Seals a cable box to the flat top of a motor's frame. The datum is the centre of the lead hole; x runs along the frame.

- Box foot: x from -34 to 44, 61 mm wide, corners 4 mm. It presses only through a 3 mm wall and, at the screws, bosses 10 mm wide
- Four M4 screws on a 44.45 mm square, in 5.5 mm holes in the foot
- Beside each screw, 28 mm off the centre line, a 4 mm metal stop pad holds the box 0.8 mm off the frame. Pads must touch bare metal
- A bush in the lead hole has a rim 48 mm across and 1.5 high
- Dust-tight, and proof against brief immersion in water; up to 100 °C, some oil
- The screw holes aren't sealed from outside
- 2,000 a year

Water can come down the screw holes, so the screws have to lie outside the sealing line. I cut a 5 mm wide notch from each screw out to the edge. It takes in the stop pad as well, which then reaches the frame. The seal runs behind the notch, under the inner side of the boss, where 5 - 2.75 = 2.25 mm is pressed. That is the narrowest place and the one to watch in an immersion test.

The sheet is 1 mm nitrile. The stops leave it 0.8 mm, a 20% squeeze that doesn't depend on how hard the screws are pulled. Nitrile resists oil and is cheap, though 100 °C is about its limit.

Outside, the gasket follows the box's foot, 78 x 61 mm. Inside, a 49 mm hole clears the bush's rim by 0.5 mm all round and centres the gasket during assembly. A steel-rule die cuts it in one stroke.

The part in CadQuery (millimetres):

```python
"""Box gasket."""

import math
import cadquery as cq

BUSH_RIM_D = 48
GASKET_T = 1
BOX_REAR, BOX_FRONT, BOX_FOOT_W, BOX_CORNER = -34, 44, 61, 4
FOOT_STOP_D = 4
SHELL_32 = (57.2, 44.45, 4.4, 3.2, 50.8, 22.2, 48.4, 8)


def square(pitch):
    return [(a * pitch / 2, b * pitch / 2) for a, b in ((1, 1), (-1, 1), (-1, -1), (1, -1))]


POWER_SCREWS = square(SHELL_32[1])

notches = [(x, y + math.copysign(FOOT_STOP_D + 1, y)) for x, y in POWER_SCREWS]

outline = (
    cq.Workplane("XY")
    .center((BOX_REAR + BOX_FRONT) / 2, 0)
    .rect(BOX_FRONT - BOX_REAR, BOX_FOOT_W)
    .extrude(GASKET_T)
    .edges("|Z")
    .fillet(BOX_CORNER)
)
opening = cq.Workplane("XY").circle(BUSH_RIM_D / 2 + 0.5).extrude(GASKET_T)
holes = (
    cq.Workplane("XY")
    .pushPoints(notches)
    .slot2D(3 * (FOOT_STOP_D + 1), FOOT_STOP_D + 1, 90)
    .extrude(GASKET_T)
)

result = outline.cut(opening).cut(holes)
```
